1,200 tyres a year are needed for a light contest robot that runs on clean painted board indoors.
- Seat on the wheel: 24 mm across and 28 mm wide, between two flanges 29 mm across.
- With the tyre fitted, the axle stands 18 to 19.5 mm above the floor.
- Wheel load 1.5 N; the tyre must pass on 0.6 N of thrust without slipping.
- Up to 3000 rpm; it must not lift off its seat.
- Pupils fit and remove it by hand, because a screw lies beneath it.

The thrust asks for a friction of 0.6 / 1.5 = 0.4, which soft silicone gives on clean board. Shore A 20 is also soft enough to roll over the flange by hand, where the bore stretches by 29 / 22.2, or 31 %.

No glue is allowed if the tyre must come off, so stretch alone holds it. The bore is moulded at 22.2 mm, 8 % under the seat. At 3000 rpm the spin lifts with about 1100 × 0.007 × 314² × 0.0155² / 0.012 = 15 kPa at the seat, while the stretch presses with an estimated 20 kPa; this should be tested.

The sleeve is 37 mm across as moulded and grows to about 38 on its seat, which puts the axle near 19 mm. It fills the 28 mm between the flanges. It is pressed in a closed mould that parts at a shoulder, so no seam crosses the tread, and both outer edges are rounded to 0.8 mm.

CAD program (CadQuery, mm):

```python
"""Tyre."""

import cadquery as cq

TYRE_D, TYRE_W, TYRE_EDGE = 37, 28, 0.8
TYRE_BORE = 22.2  # stretched 8 % on its seat, so that it still grips at full speed

result = (
    cq.Workplane("XY")
    .circle(TYRE_D / 2)
    .extrude(TYRE_W)
    .edges("%CIRCLE")
    .fillet(TYRE_EDGE)
    .faces(">Z")
    .workplane()
    .hole(TYRE_BORE)
)
```
